A suction cup hangs under a robot's tool bracket on this part, which also joins it to the vacuum. Measured down from the bracket's underside, an M3 screw comes in 3 mm from above, and 6 mm down a horizontal air tube crosses, 4.96 mm in diameter where it is bonded in and 6 mm beside that, with a 2 mm hole looking down. The silicone cup has a flat top 15 mm across and is made to stretch over a 5 mm nipple, with a mouth 2.5 mm long that widens inside to 5.9 mm; at 0.5 bar of vacuum it pulls with 14 N, and no air may leak.

Screw, air way and cup share one axis, so the stem is turned from 8 mm 6061 bar. A 2.5 mm hole runs right through: it is the air way below and the tapping size for M3 above. The thread ends 3.5 mm down, exactly where the cross hole begins.

The cross hole is reamed to 5 mm, which leaves 0.04 mm on the diameter for epoxy. The bonded tube blocks the bore, so the screw thread above it needs no seal. At this hole the stem still has 13 mm², and 14 N are about 1 MPa.

The shoulder for the cup lies 9.5 mm down, 0.5 mm below the 6 mm part of the air tube, so the cup's flat top seats without touching it.

Below the shoulder, a 5 mm neck, 2.5 mm long, fills the cup's mouth. A 6.5 mm barb behind it holds the cup, and a taper to 4 mm lets it be pushed on by hand.

CAD program (CadQuery, mm):

```python
"""Cup stem."""

import cadquery as cq

M3 = 3
LEAD_IN = 0.3
STEM_D, STEM_L, STEM_BORE, STEM_THREAD_L = 8, 9.5, 2.5, 3.5
NIPPLE_D, NIPPLE_NECK, NIPPLE_NECK_L, NIPPLE_L = 6.5, 5, 2.5, 5.5  # for a cup that takes a 5 mm nipple
BAR_D = 5
BAR_DROP = 6


def turned(*profile):
    """A solid of revolution about z through (diameter, z) points."""
    return (
        cq.Workplane("XZ")
        .polyline([(d / 2, z) for d, z in profile])
        .close()
        .revolve(360, (0, 0), (0, 1))
    )


def stem_profile():
    c, barb = LEAD_IN, -STEM_L - NIPPLE_NECK_L
    return [(STEM_D - 2 * c, 0), (STEM_D, -c), (STEM_D, -STEM_L), (NIPPLE_NECK, -STEM_L), (NIPPLE_NECK, barb), (NIPPLE_D, barb),
            (NIPPLE_D, barb - 1), (NIPPLE_NECK - 1, -STEM_L - NIPPLE_L)]


stem = turned((STEM_BORE, 0), *stem_profile(), (STEM_BORE, -STEM_L - NIPPLE_L))
stem = stem.cut(cq.Workplane("XY", origin=(0, 0, -STEM_THREAD_L)).circle(M3 / 2).extrude(STEM_THREAD_L))
stem = stem.cut(cq.Workplane("XZ", origin=(0, STEM_D, -BAR_DROP)).circle(BAR_D / 2).extrude(2 * STEM_D))

result = stem
```
